- The running surface for a PTFE cup seal in an oil-free compressor cylinder.
- Datum: the flat underside of the valve plate; depths are measured down from it.
- Cup: for a 64 mm bore, with a free lip of 64.8 mm. It is fitted from above and sweeps from about 3 to 22 mm deep, 23 times a second, without lubricant.
- Valve plate: an O-ring groove from 65.4 to 69.6 mm in diameter seals on this piece.
- Aluminium cylinder block: 23 mm high, bored 68 mm, with a counterbore 71 mm wide and 3 mm deep at the top. Cooling air passes the block.
- Crankcase: a 68 mm seat from 28 to 33 mm deep, for alignment.
- Pressure: 8.8 bar.
- Quantity: 80,000 a year.

Dry PTFE wants a hard, smooth, cool wall. Aluminium 6061-T6 carries the heat away, 30 µm of hard anodising gives the hardness, and the bore is polished to Ra 0.3.

The wall is 2 mm thick, and 8.8 bar stresses it to only 0.88 x 32 / 2 = 14 MPa. A plain 68 mm tube would end inside the O-ring's groove. The 70.7 mm collar widens the top face past the groove's 69.6 mm, and also fixes the sleeve's height in the block.

In the block it is 0.03 mm tight, for heat flow. Below, it is 0.08 mm loose, and its foot enters the crankcase's seat by 4 mm. The total length is 32 mm.

A lead-in at the top, 1 mm deep and 0.3 mm wide, helps the flared lip in. The sleeve is turned and bored in one chucking, so that bore and seats run true.

CAD program (CadQuery, mm):

```python
"""Sleeve."""

import cadquery as cq

BORE = 64
BLOCK_H = 23
SLEEVE_D, SLEEVE_L, COLLAR_D, COLLAR_H = 68, 32, 71, 3
SLEEVE_GRIP = 0.03
PILOT_PLAY = 0.08
SLEEVE = [(SLEEVE_D - 1, 0), (SLEEVE_D - PILOT_PLAY, 1), (SLEEVE_D - PILOT_PLAY, SLEEVE_L - BLOCK_H - 1),
          (SLEEVE_D + SLEEVE_GRIP, SLEEVE_L - BLOCK_H), (SLEEVE_D + SLEEVE_GRIP, SLEEVE_L - COLLAR_H),
          (COLLAR_D - 0.3, SLEEVE_L - COLLAR_H), (COLLAR_D - 0.3, SLEEVE_L)]


def turned(corners):
    """Revolves (radius, height) corners about the Z axis."""
    return cq.Workplane("XZ").polyline(corners).close().revolve(360, (0, 0, 0), (0, 1, 0))


sleeve = turned([(BORE / 2, -SLEEVE_L), *[(d / 2, z - SLEEVE_L) for d, z in SLEEVE], (BORE / 2 + 0.3, 0), (BORE / 2, -1)])

result = sleeve
```
